This is the moving post of a chair's height-adjustable armrest; 4,000 a year, two per chair. Datum: the locking plunger's axis at mid-thickness of the steel upright, x outward, z up.

- Upright: 57 × 9.53 mm. With the arm raised its top is at z = 14. With the arm down, rivet heads on it begin at z = -65.
- Plunger along x: 12 mm diameter inboard and through most of the upright, 6.5 mm outboard. Its 28 mm head rests at x = -10.5, and it moves 8.5 mm inward.
- Button on its outer end: 27.4 mm diameter, face at x = 31. Its return spring, 13.8 mm across, stands at x = 10.5.
- Arm pad: underside at z = 90, 74 mm wide, fixed by M6 screws from below at 58 mm before and behind the axis.
- Loads at the pad: 890 N down, or 445 N sideways at z = 103.
- It must slide by hand without wobble.

Sideways load with the arm raised is the hard case. If the sleeve reaches down to z = -62, just above the rivets, 76 mm of it still holds the upright. The force at the upright's top is then 445 × (89 + 76) / 76 = 970 N, and a shorter sleeve would raise it.

PA6-GF30 moulds post, pad flange and button housing in one piece. The post has 3.9 mm walls and six inner ribs in place of a solid lump, and flares into a 42 × 134 mm flange, 4 mm thick, with the two screw holes.

Moulded ribs need draft, which would leave the sleeve loose at one end. They are therefore moulded tight and broached to a straight 10.03 × 57.5 mm bore, 0.5 mm over the upright. It is an extra operation, paid for by less wobble.

A 32 mm boss forms a well that guides the button and seats its spring. The plunger's holes are 12.3 mm inboard and 6.8 mm outboard. If its thick part carried all of the 890 N, it would bear on the wall with 890 / (12 × 3.7) = 20 MPa.

CAD program (CadQuery, mm):

```python
"""Arm sleeve. Its ribs are broached to slide on the bracket."""

from math import radians, tan
import cadquery as cq

RIB_DRAFT = 0.6
BRACKET_W = 57
BRACKET_T = 9.53
LAND_D = 12
NECK_D = 6.5
SLEEVE_BOTTOM, SLEEVE_TOP, SLEEVE_POST_DRAFT = -62, 90, 0.7
SLEEVE_ROWS = ((38, 22.4, 72.4), (56, 24, 75), (72, 28, 84), (86, 35, 102))  # height, thickness, depth
SLEEVE_WALL = 3.9
SLEEVE_PLAY = 0.5
RIB_GUIDE_L = 80
FLANGE_W = 42
FLANGE_L = 134
PAD_SCREW_Y = 58
BUTTON_D = 27.4
BOSS_D = 32
BOSS_FACE = 20.5
WELL_FLOOR = 10.5
HEAD_D = 28
M6_CLEAR = 6.6


def slope(length, angle):
    return length * tan(radians(angle))


def rounded(z, width, length, radius):
    """A rounded rectangle at height z"""
    return cq.Sketch().rect(width, length).vertices().fillet(radius).moved(cq.Location(cq.Vector(0, 0, z)))


def sleeve_body(wall):
    """A drafted post that flares under the pad."""
    z, thick, deep = SLEEVE_ROWS[0]
    draft = 2 * slope(z - SLEEVE_BOTTOM, SLEEVE_POST_DRAFT)
    rows = [
        (SLEEVE_BOTTOM, thick - draft, deep - draft),
        *SLEEVE_ROWS,
        (SLEEVE_TOP, SLEEVE_ROWS[-1][1] + 0.2, SLEEVE_ROWS[-1][2] + 0.2),
    ]
    sections = [
        rounded(z, thick - 2 * wall, deep - 2 * wall, thick / 2 - 2.6 - wall)
        for z, thick, deep in rows
    ]
    return cq.Workplane("XY").placeSketch(*sections).loft(ruled=True)


def sleeve_room():
    """The hollow of a sleeve as moulded, with six ribs"""
    bottom, stock = SLEEVE_BOTTOM, 2 * slope(RIB_GUIDE_L, RIB_DRAFT)
    height = SLEEVE_TOP - bottom
    base = cq.Workplane("XY", origin=(0, 0, bottom))
    end_ribs = base.rect(4.4, FLANGE_L).extrude(height, taper=RIB_DRAFT)
    side_ribs = (
        cq.Workplane("XY", origin=(0, 0, bottom))
        .rarray(1, 38, 1, 2)
        .rect(FLANGE_W, 4.4)
        .extrude(height, taper=RIB_DRAFT)
    )
    thick, wide = BRACKET_T + SLEEVE_PLAY - stock, BRACKET_W + SLEEVE_PLAY - stock
    spread = 2 * slope(height, RIB_DRAFT)
    slot = (
        cq.Workplane("XY", origin=(0, 0, bottom))
        .rect(thick, wide)
        .workplane(offset=height)
        .rect(thick + spread, wide + spread)
        .loft(ruled=True)
    )
    return sleeve_body(SLEEVE_WALL).cut(end_ribs).cut(side_ribs).union(slot)


broached = True

bottom, flange = SLEEVE_BOTTOM, SLEEVE_ROWS[-1][0]
inset = slope(SLEEVE_TOP - flange, 1)
pad_flange = (
    cq.Workplane("XY")
    .placeSketch(
        rounded(flange, FLANGE_W - 2 * inset, FLANGE_L - 2 * inset, 14 - inset),
        rounded(SLEEVE_TOP, FLANGE_W, FLANGE_L, 14),
    )
    .loft(ruled=True)
)
boss = (
    cq.Workplane("YZ", origin=(WELL_FLOOR - 2, 0, 0))
    .circle(BOSS_D / 2)
    .extrude(BOSS_FACE - WELL_FLOOR + 2, taper=1)
)
well = (
    cq.Workplane("YZ", origin=(WELL_FLOOR, 0, 0))
    .circle(BUTTON_D / 2 + 0.2)
    .extrude(BOSS_FACE - WELL_FLOOR, taper=-0.6)
)
# seat of the plunger's head
seat = cq.Workplane("YZ", origin=(-WELL_FLOOR, 0, 0)).circle(HEAD_D / 2 + 0.3).extrude(-2)

sleeve = sleeve_body(0).union(pad_flange).union(boss).cut(well).cut(seat).cut(sleeve_room())
if broached:
    sleeve = sleeve.cut(
        cq.Workplane("XY", origin=(0, 0, bottom)).box(
            BRACKET_T + SLEEVE_PLAY,
            BRACKET_W + SLEEVE_PLAY,
            SLEEVE_TOP - bottom,
            centered=(True, True, False),
        )
    )
for side, d in ((1, NECK_D), (-1, LAND_D)):
    sleeve = sleeve.cut(cq.Workplane("YZ").circle(d / 2 + 0.15).extrude(side * BOSS_FACE))
sleeve = sleeve.cut(
    cq.Workplane("XY", origin=(0, 0, flange))
    .pushPoints([(0, -PAD_SCREW_Y), (0, PAD_SCREW_Y)])
    .circle(M6_CLEAR / 2)
    .extrude(SLEEVE_TOP - flange)
)

result = sleeve
```
